Four chain sprockets go into each toy vehicle, 240,000 a year, and one design should serve all four places. Two sit on a centre shaft and one on each axle, 82.95 mm away. Every shaft is a steel hexagon, 3.0 mm across flats.

The chain is a loop of 29 plastic links round two equal sprockets. Its bars are 3.0 mm thick at 7.9 mm pitch, 8.0 mm when pulled, with openings 5.2 mm wide between the side plates. It has no tensioner. It runs 36.3 mm from the vehicle's centre plane.

Neighbours along the shaft, from the same plane: on the centre shaft, a fixed leg at 29.7 mm and a disc's hub at 45.3 mm; on an axle, a fixed rail at 27.0 mm and a wheel's hub at 42.6 mm. Leave 0.3 mm to the fixed ones. At stall one chain may carry the whole 0.10 N m. Children fit these by hand, outdoors and in.

Two runs of 82.95 mm take 21 of the 29 links, which leaves eight teeth for each sprocket. The pitch radius is 10.3 mm, so the chain pulls with up to 10 N.

From the chain's plane the gaps are 6.3 and 9.0 mm on both kinds of shaft, only the other way round. So one hub is 6.3 mm long, the other 9.0 mm, and the child turns the piece to suit. It slides on a hexagon of 3.05 mm and its neighbours shut it in.

The slack chain must not climb out. The tooth flanks leave their seats steeply, 26 degrees off the radius, and then curve over to the tips. Teeth are 4.8 mm wide in the 5.2 mm openings and narrow to 3.8 mm at the tip to find their way in.

It is moulded in ABS. Both faces are cored out to a 1.8 mm web, to avoid a thick section. The gate is on a tooth's tip, which no bar touches, so the hubs end flat.

The part in CadQuery (millimetres):

```python
"""Sprocket."""

import math
import cadquery as cq

DRAFT = 1.0  # degrees
FINE_DRAFT = 0.6  # degrees, in the socket toward its mouths
SHAFT_AF = 3.0
HEX_SLIP, HEX_LAND = SHAFT_AF + 0.05, 4.6  # every socket slides on freely and drives by its flats
HUB_R = 3.2
END_PLAY = 0.3  # to each side of the chassis, when the wheels and discs are pushed home on the shafts' ends
PITCH = 7.9
SPROCKET_TEETH = 8
TOOTH_ANGLE = 360 / SPROCKET_TEETH
PITCH_R = PITCH / 2 / math.sin(math.radians(TOOTH_ANGLE / 2))
CHAIN_Y = 36.3  # from the vehicle's centre plane to the chain's plane
LINK_BAR_D = 3.0
SPROCKET_R, SPROCKET_WIDTH, SPROCKET_TIP, SPROCKET_WEB, SPROCKET_RECESS = 12.4, 4.8, 3.8, 1.8, (7.0, 10.6)
SPROCKET_FLANK, FLANK_R, FLANK_ARC = 26, 4.5, 55  # the gap's form after ISO 606: each flank leaves the seat this many degrees off the radius, and curves over to the tip
FRAME_Y = 27.0
YOKE_OUT = 29.7
SHORT_HUB, LONG_HUB = CHAIN_Y - YOKE_OUT - END_PLAY, CHAIN_Y - FRAME_Y - END_PLAY  # a sprocket's, from its middle


def slope(degrees):
    return math.tan(math.radians(degrees))


def polar(radius, degrees):
    return radius * math.cos(math.radians(degrees)), radius * math.sin(math.radians(degrees))


def turned(points):
    """The solid of revolution about z of these (r, z) points."""
    return cq.Workplane("XZ").polyline(points).close().revolve(360, (0, 0, 0), (0, 1, 0))


def hex_socket(middle, *mouths, long=HEX_LAND, across=HEX_SLIP):
    """The sliding fit for a hexagon: a parallel land centred on z = middle, which opens with draft and a lead-in toward each mouth."""
    to_corners = 1 / math.cos(math.pi / 6)
    socket = cq.Workplane("XY", origin=(0, 0, middle - long / 2)).polygon(6, across * to_corners).extrude(long)
    for mouth in mouths:
        way = math.copysign(1, mouth - middle)
        land = middle + way * long / 2
        flat = across / 2 + abs(mouth - land) * slope(FINE_DRAFT)
        corner = flat * to_corners
        opening = (
            cq.Workplane("XY", origin=(0, 0, land))
            .polygon(6, across * to_corners)
            .workplane(offset=mouth - land)
            .polygon(6, 2 * corner)
            .loft(ruled=True)
        )
        lead_in = turned([(0, mouth), (corner + 0.15, mouth), (corner - 0.45, mouth - way * 0.6), (0, mouth - way * 0.6)])
        socket = socket.union(opening).union(lead_in)
    return socket


def make_sprocket():
    """z runs along the shaft from the chain's plane, 36.3 mm from the vehicle's centre plane; the short hub points to -z. It faces the fixed leg on the centre shaft, the long hub faces the rail on an axle."""
    seat = LINK_BAR_D / 2 + 0.15
    across, along = seat * math.cos(math.radians(SPROCKET_FLANK)), seat * math.sin(math.radians(SPROCKET_FLANK))

    def flank(turn):
        """The point of the upper flank where it has turned this many degrees."""
        x0, y0 = polar(FLANK_R, SPROCKET_FLANK - 90)
        x1, y1 = polar(FLANK_R, SPROCKET_FLANK + turn - 90)
        return x1 - x0 - along, y1 - y0 + across

    (mid_x, mid_y), (end_x, end_y) = flank(FLANK_ARC / 2), flank(FLANK_ARC)
    gap = (
        cq.Workplane("XY", origin=(0, 0, -SPROCKET_WIDTH))
        .moveTo(-along, -across)
        .threePointArc((-seat, 0), (-along, across))
        .threePointArc((mid_x, mid_y), (end_x, end_y))
        .lineTo(PITCH, 0)
        .lineTo(end_x, -end_y)
        .threePointArc((mid_x, -mid_y), (-along, -across))
        .close()
        .extrude(2 * SPROCKET_WIDTH)
        .translate((PITCH_R, 0, 0))
    )
    recess = (
        cq.Workplane("XY", origin=(0, 0, SPROCKET_WEB / 2))
        .polyline([polar(SPROCKET_RECESS[k % 2], k * TOOTH_ANGLE / 2) for k in range(2 * SPROCKET_TEETH)])
        .close()
        .extrude((SPROCKET_WIDTH - SPROCKET_WEB) / 2)
        .edges("|Z")
        .fillet(0.7)
    )
    bevel = turned([(SPROCKET_RECESS[1] + 0.2, SPROCKET_WIDTH / 2), (SPROCKET_R + 0.1, SPROCKET_TIP / 2), (SPROCKET_R + 0.1, SPROCKET_WIDTH / 2)])
    # drafted round bosses that narrow toward both ends
    hub = turned([
        (0, -SHORT_HUB),
        (HUB_R - SHORT_HUB * slope(DRAFT), -SHORT_HUB),
        (HUB_R, 0),
        (HUB_R - LONG_HUB * slope(DRAFT), LONG_HUB),
        (0, LONG_HUB),
    ])

    sprocket = cq.Workplane("XY", origin=(0, 0, -SPROCKET_WIDTH / 2)).circle(SPROCKET_R).extrude(SPROCKET_WIDTH)
    for k in range(SPROCKET_TEETH):
        sprocket = sprocket.cut(gap.rotate((0, 0, 0), (0, 0, 1), k * TOOTH_ANGLE))
    sprocket = (
        sprocket.edges("|Z")
        .filter(lambda e: math.hypot(e.Center().x, e.Center().y) > SPROCKET_R - 0.1)
        .fillet(0.8)
    )
    sprocket = sprocket.cut(bevel).cut(bevel.mirror("XY"))  # the tips narrow, to find the chain's openings
    sprocket = sprocket.cut(recess).cut(recess.mirror("XY"))  # both faces are cored out to a web
    return sprocket.union(hub).cut(hex_socket(0, -SHORT_HUB, LONG_HUB))


result = make_sprocket()
```
